Job: take the motor's drive from an idler and turn a gripper's worm. Zero is the outer face of the worm's thrust bearing, distances outward in mm.

The worm's end is 4.98 across and stands out to 4.5. It has a flat 2 mm from the axis that begins at about 0.5, and an M2 thread in its end. The gear must also clamp the bearing's inner ring, which is 7.6 across, without touching the shield outside it.

A plate surrounds the shaft up to 3, with a 9.2 mm hole. The acetal idler has 46 teeth, module 0.5, 20 degrees, and runs from 3.5 to 6.5 at 17.5 centre distance. A cover closes the room at 8.

Torque is 0.05 N m, 0.07 for moments, at 3,250 rpm in both directions. The gear has to come off with hand tools for service. 3,000 a year.

At 17.5 mm from a 46-tooth idler, module 0.5 leaves 24 teeth. The tooth load is only 50 / 6 = 8 N, so free-cutting brass is enough, and it runs quietly against acetal.

A 7.4 mm hub passes through the plate and bears on the inner ring alone. It is 3.5 mm long, which brings the 4 mm wide teeth over the idler. The tooth roots lie outside the hub, so the hob runs out freely.

The flatted bore is blind, 4.8 mm deep, and ends 0.3 mm beyond the shaft. So an M2 countersunk screw through the end wall pulls the gear against the bearing and not against the shaft's end. The first 0.8 mm of bore is round and slightly wider, where the shaft's flat runs out. At 7.5 mm overall, with the screw's head sunk, it stays 0.5 mm clear of the cover.

It is turned from bar, broached and hobbed.

CAD program (CadQuery, mm):

```python
"""Drive gear. Keyed by the flat; a screw in the worm's end draws it against the thrust bearing."""

import math
import cadquery as cq

LENGTH = 65
COVER_T = 6.5
HOUSING_L = LENGTH - 2 * COVER_T
PLAY = 0.02  # of the flat
MODULE, PRESSURE_ANGLE, BACKLASH = 0.5, 20, 0.04
DRIVE_TEETH = 24
LEAD = math.pi * MODULE
HUB_BORE = 5
HUB_FLAT = 2
PLATE_T = 3
PLATE_X = HOUSING_L / 2 - PLATE_T
M2_CLEAR = 2.2
M2_SINK = 4.4
GEARS_X = 26.5
DRIVE_HUB, DRIVE_FACE = 7.4, 4
DRIVE_BORE_L, DRIVE_PILOT_L = 4.8, 5.4  # the bore is blind, and ends 0.3 beyond the shaft


def tip_d(teeth):
    return MODULE * (teeth + 2)


def gear_outline(workplane, teeth, backlash=BACKLASH):
    """Involute teeth, the first on +X."""
    alpha, pitch_r = math.radians(PRESSURE_ANGLE), MODULE * teeth / 2
    base, tip = pitch_r * math.cos(alpha), tip_d(teeth) / 2
    root = tip - 2.25 * MODULE
    start = max(base, root)
    middle = (start + tip) / 2
    thick = LEAD / 2 - backlash

    def polar(r, tooth):
        angle = 2 * math.pi * tooth / teeth
        return r * math.cos(angle), r * math.sin(angle)

    def flank(r, side, tooth):
        roll = math.acos(min(base / r, 1))
        half = thick / (2 * pitch_r) + math.tan(alpha) - alpha - math.tan(roll) + roll
        angle = 2 * math.pi * tooth / teeth + side * half
        return r * math.cos(angle), r * math.sin(angle)

    outline = workplane.moveTo(*flank(root, -1, 0))
    for k in range(teeth):
        if root < start:
            outline = outline.lineTo(*flank(start, -1, k))
        outline = (
            outline.threePointArc(flank(middle, -1, k), flank(tip, -1, k))
            .threePointArc(polar(tip, k), flank(tip, 1, k))
            .threePointArc(flank(middle, 1, k), flank(start, 1, k))
        )
        if root < start:
            outline = outline.lineTo(*flank(root, 1, k))
        outline = outline.threePointArc(polar(root, k + 0.5), flank(root, -1, k + 1))
    return outline.close()


def flatted_bore(d, flat):
    x = flat + PLAY
    y = math.sqrt((d / 2) ** 2 - x**2)
    return cq.Workplane("XY").moveTo(x, -y).lineTo(x, y).threePointArc((-d / 2, 0), (x, -y)).close()


DRIVE_HUB_L = GEARS_X - PLATE_X
DRIVE_L = DRIVE_HUB_L + DRIVE_FACE
DRIVE_RELIEF = 0.8  # round part of the bore, where the shaft's flat runs out

hub = cq.Workplane("XY").circle(DRIVE_HUB / 2).extrude(DRIVE_HUB_L)
toothed = gear_outline(cq.Workplane("XY", origin=(0, 0, DRIVE_HUB_L)), DRIVE_TEETH).extrude(DRIVE_FACE)

result = (
    hub.union(toothed)
    .cut(flatted_bore(HUB_BORE, HUB_FLAT).extrude(DRIVE_BORE_L))
    .cut(cq.Workplane("XY").circle(HUB_FLAT).extrude(DRIVE_PILOT_L))
    .faces(">Z")
    .workplane(origin=(0, 0, DRIVE_L))
    .cskHole(M2_CLEAR, M2_SINK, 90)
    .cut(cq.Workplane("XY").circle(HUB_BORE / 2 + 0.05).extrude(DRIVE_RELIEF))
)
```
